I need a bracket that holds a belt pulley under the collar of a lifting mast. Zero is the collar's flat underside, over the pulley's middle.

The pulley is 57 mm over its flanges and 24 mm wide, and turns on a fixed 16 mm hardened pin, 42 mm down. Its belt is 2 mm thick, comes up on one side and goes down on the other. It must never climb over the flanges, even when slack.

The collar is 22 mm thick and has 6.6 mm holes 8 mm either side of the middle, in line with the belt's run. The mast's wall is 21 mm from the pulley's axis, with a window that lets only the pulley through.

One belt may carry the whole 1.6 kN, which puts 3.2 kN on the pulley. There are two brackets per mast, 80 a year in all.

A fork cut from one piece of flat bar gives two legs that can't spread or shift. It measures 30 x 35 x 56 mm, so it stays 6 mm clear of the mast's wall. The slot is 25 mm wide, half a millimetre more than the pulley on each side, and the legs are 5 mm thick.

The base is 12 mm thick, and that is deliberate. Its underside lies 1.5 mm above the pulley's flanges, less than the belt's 2 mm, so a slack belt can't get out. It also gives two M6 screws from the collar a thread of two diameters.

The belts pull the pin down, so the legs are in tension. Beside the pin, 3,200 / (2 x 5 x 14) = 23 MPa, low for 6061-T6.

The pin's hole is reamed through both legs at once, 0.03 mm under size, so the pin is pressed in and the pulley turns on it.

The part in CadQuery (millimetres):

```python
"""Main hanger."""

import cadquery as cq

MAIN_BEARING = (16, 22, 20)
PIN_PRESS = 0.03
HANGER = (30, 35, 56)
HANGER_LEG = 5
HANGER_BASE = 12
HANGER_HOLES = [(-8, 0), (8, 0)]
MAIN_DOWN = 42

result = (
    cq.Workplane("XZ")
    .rect(HANGER[0], HANGER[2])
    .extrude(HANGER[1] / 2, both=True)
    .translate((0, 0, -HANGER[2] / 2))
    .cut(
        cq.Workplane("XY", origin=(0, 0, -HANGER_BASE))
        .rect(HANGER[0], HANGER[1] - 2 * HANGER_LEG)
        .extrude(-HANGER[2])
    )
    .cut(
        cq.Workplane("XY")
        .pushPoints(HANGER_HOLES)
        .circle(6 / 2)
        .extrude(-HANGER[2])
    )
    .cut(
        cq.Workplane("XZ", origin=(0, 0, -MAIN_DOWN))
        .circle((MAIN_BEARING[0] - PIN_PRESS) / 2)
        .extrude(HANGER[1], both=True)
    )
)
```
